The upper half of a drone's battery pack closes the case and also hangs the 45 g pack on the airframe. Flame-retardant; 1,000,000 a year.

The datum is the case's rim at its front end; distances run rearward, heights up.
- Case: 32.6 mm wide, 77.7 mm long, with 1 mm walls. The joint is permanent. The front wall has a notch in the middle, 14.2 mm wide, for a connector that ends 0.1 mm below the rim.
- Airframe lugs on each side: at 8 to 16, 29 to 37 and 51 to 65 mm, from 1.2 to 2.2 mm high. Their inner edges are 13.6 mm from the middle. The bay's roof is at 3.6 mm, its walls 15.4 mm from the middle.
- The pack slides in front end first, and may start 0.6 mm low. It must not go in tail first.
- Two cells, 27 mm wide with rounded edges, start at 11.1 mm. They end 0.1 mm below the rim and need 1 mm to swell.
- A circuit board ahead of them has its top at -5 mm. It must be held down at 8 mm, 11.2 mm either side of the middle, and walled off from the cells above -4.2 mm.
- Knocks of 400 m/s².

The lid takes its shape from the lugs. A neck, 26.8 mm wide, rises from the lid's edge and carries a rail 30 mm wide and 1 mm thick. The lugs run in the 1.4 mm groove below the rail, with 0.2 mm at the side and 0.2 mm above and below. A knock puts 18 N on 60 mm of rail, or about 2 MPa at its root.

In the first 3 mm the groove's upper face flares by 0.45 mm, which catches a pack held low. Behind the rear lug the groove is shut, so a pack put in tail first stops at the first lug.

Inside, the neck's foot is bevelled, so that the cells' shoulders can rise by 1 mm. A rib with gussets walls off the cells, and two 2 mm posts reach down to the board. Four keys locate the lid sideways for ultrasonic welding; lengthwise, the welding nest must hold its front end flush with the case's. A flat edge would have nothing to start the melt, so a pointed bead 0.3 mm high runs round the lid's underside, 0.5 mm in from the outside, over the middle of the case's wall. Its section is 0.06 mm², which melts to a film of about 0.06 mm on the 1 mm wall. The bead stops 0.5 mm short of the connector's notch on each side, since over the connector it would reach 0.2 mm too low.

It is moulded in PC-ABS V0, with walls mostly 1 mm thick. Two slides form the grooves.

The model, in CadQuery:

```python
"""Battery lid. The lid with the two grooves that the frame's lugs run in.

y runs forward and z up; the case's front end is at y = 19, and its rim at z = 15.
"""

import cadquery as cq

COVER_WALL = 1.0  # pieces of PC-ABS and PC
TAIL_Y = -59.4
LUGS = [(-46, -32), (-18, -10), (3, 11)]
BOARD_T = 0.8
GAUGE_Z = 9.2
BELLY_Z = 1.7
PACK_FRONT, PACK_TOP, PACK_HALF = 19, 15, 16.3
PACK = [(BELLY_Z, 2.9, 11), (2.1, 1.6, 9), (3.1, 0.7, 7.4), (5, 0.25, 5.6), (9, 0.1, 3), (PACK_TOP, 0, 0.7)]  # z, inset of the sides, inset of the tail
LID_NECK_X, LID_RAIL_X, LID_RAIL_Z = 13.4, 15, 17.4
GROOVE_MOUTH, GROOVE_PLUG, LID_RELIEF = (3, 0.45), 1.4, 0.7  # the grooves' flare and closed end; the bevel that lets the cells swell by 1
LID_POST, LID_KEYS = (11.2, 11), [(14.7, 13), (14.7, -30)]
BULKHEAD_Y = (8.7, 9.7)
TAB_SLOT = (9.9, 9, 10.8)
GUSSET_X = 3.5
WELD_BEAD = (0.3, 0.05, 7.6)  # height, width of the point, half width of the gap over the connector's notch


def both(*spots):
    """Each spot, and its twin on the left side."""
    return [(side * x, *rest) for x, *rest in spots for side in (1, -1)]


def slab(x, y, z):
    """A block from its ranges."""
    return cq.Workplane(origin=(x[0], y[0], z[0])).box(x[1] - x[0], y[1] - y[0], z[1] - z[0], centered=False)


def across(points, x0, x1):
    """A side profile (y, z), drawn from x0 to x1."""
    return cq.Workplane("YZ", origin=(x0, 0, 0)).polyline(points).close().extrude(x1 - x0)


def lengthwise(points, y0, y1):
    """A cross section (x, z), drawn from y0 to y1."""
    return cq.Workplane("XZ", origin=(0, y0, 0)).polyline(points).close().extrude(y0 - y1)


def pack_section(z, side, tail, front):
    half, end = PACK_HALF - side, TAIL_Y + tail
    curve = [(half, end + 16), (half - 0.1, end + 13.4), (half - 0.6, end + 10), (half - 2.4, end + 5.6),
             (8.8 - side / 2, end + 1.2), (4.4 - side / 4, end + 0.25), (0, end)]
    points = curve + [(-x, y) for x, y in curve[-2::-1]]
    return (
        cq.Workplane(origin=(0, 0, z))
        .moveTo(half, front)
        .lineTo(*points[0])
        .spline(points[1:], parameters=list(range(len(points))), includeCurrent=True)
        .lineTo(-half, front)
        .close()
    )


def lid_plan(z0, z1):
    return pack_section(z0, *PACK[-1][1:], PACK_FRONT).extrude(z1 - z0)


def lid_room(wall):
    inside = pack_section(PACK_TOP - 0.1, wall, PACK[-1][2] + wall, PACK_FRONT - wall).extrude(5)
    neck, roof = LID_NECK_X - wall, LID_RAIL_Z + COVER_WALL - wall
    half = [(neck + LID_RELIEF + 1, PACK_TOP - 1), (neck, PACK_TOP + LID_RELIEF), (neck, roof)]
    return inside.intersect(lengthwise(half + [(-x, z) for x, z in half[::-1]], -70, 30))


def weld_bead():
    """The bead that starts the weld, over the middle of the case's wall. It widens by as much as it rises from its point."""
    high, point, gap = WELD_BEAD
    tip, root = PACK_TOP - high, PACK_TOP + 0.1

    def loop(z, side):
        inset = (COVER_WALL + side * (point + z - tip)) / 2
        return pack_section(z, inset, PACK[-1][2] + inset, PACK_FRONT - inset).val()

    outer, inner = [
        cq.Workplane(obj=cq.Solid.makeLoft([loop(tip, side), loop(root, side)], True)) for side in (-1, 1)
    ]
    return outer.cut(inner).cut(slab((-gap, gap), (PACK_FRONT - 1, PACK_FRONT), (PACK_TOP - 1, PACK_TOP + 1)))


wall, top = COVER_WALL, LID_RAIL_Z + COVER_WALL
half = [(17, PACK_TOP), (17, PACK_TOP + wall), (LID_NECK_X, PACK_TOP + wall), (LID_NECK_X, LID_RAIL_Z), (LID_RAIL_X, LID_RAIL_Z), (LID_RAIL_X, top)]
lid = lengthwise(half + [(-x, z) for x, z in half[::-1]], -60, 20)

# Each groove flares at its mouth, and is shut behind the rear lug, so that the pack won't go in tail first
(length, flare), shut = GROOVE_MOUTH, LUGS[0][0] - 0.2
mouth = [(PACK_FRONT - length, PACK_TOP + wall), (PACK_FRONT, PACK_TOP + wall), (PACK_FRONT, LID_RAIL_Z + flare), (PACK_FRONT - length, LID_RAIL_Z)]
lid = (
    lid.cut(across(mouth, LID_NECK_X, 17).mirror("YZ", union=True))
    .union(slab((-LID_RAIL_X, LID_RAIL_X), (shut - GROOVE_PLUG, shut), (PACK_TOP + wall, LID_RAIL_Z)))
    .intersect(lid_plan(PACK_TOP, top))
    .cut(lid_room(wall))
)

# The upper half of the wall ahead of the cells, and its gussets
(rear, front), foot, roof = BULKHEAD_Y, TAB_SLOT[2], LID_RAIL_Z + 0.1
rib = across([(rear + 0.05, foot), (front - 0.05, foot), (front + 0.05, roof), (rear - 0.05, roof)], -14, 14)
rib = rib.intersect(lengthwise([(-12.5, foot), (12.5, foot), (12.7, roof), (-12.7, roof)], 0, 20))
gussets = (
    cq.Workplane(origin=(GUSSET_X, front - 0.3, foot + 0.2))
    .rect(2 * 0.45, 0.3 + 0.5, centered=(True, False))
    .workplane(offset=roof - foot - 0.2)
    .rect(2 * 0.52, 0.3 + 4, centered=(True, False))
    .loft(ruled=True)
    .mirror("YZ", union=True)
)
lid = lid.union(rib).union(gussets)

post_x, post_y = LID_POST  # two posts on the wall hold the gauge board down
post_z = GAUGE_Z + BOARD_T
web = lengthwise([(post_x - 0.8, foot + 0.2), (post_x + 0.8, foot + 0.2), (post_x + 0.9, roof), (post_x - 0.9, roof)], front - 0.3, post_y)
post = cq.Workplane(obj=cq.Solid.makeCone(2 / 2, 2.2 / 2, roof - post_z, cq.Vector(post_x, post_y, post_z)))
lid = lid.union(post.union(web).mirror("YZ", union=True))

# locate it sideways in the case
keys = (
    cq.Workplane(origin=(0, 0, PACK_TOP - 1))
    .pushPoints(both(*LID_KEYS))
    .rect(1, 8)
    .extrude(1.1)
    .edges("|Z")
    .fillet(0.3)
)
lid = lid.union(keys).union(weld_bead())

result = lid
```
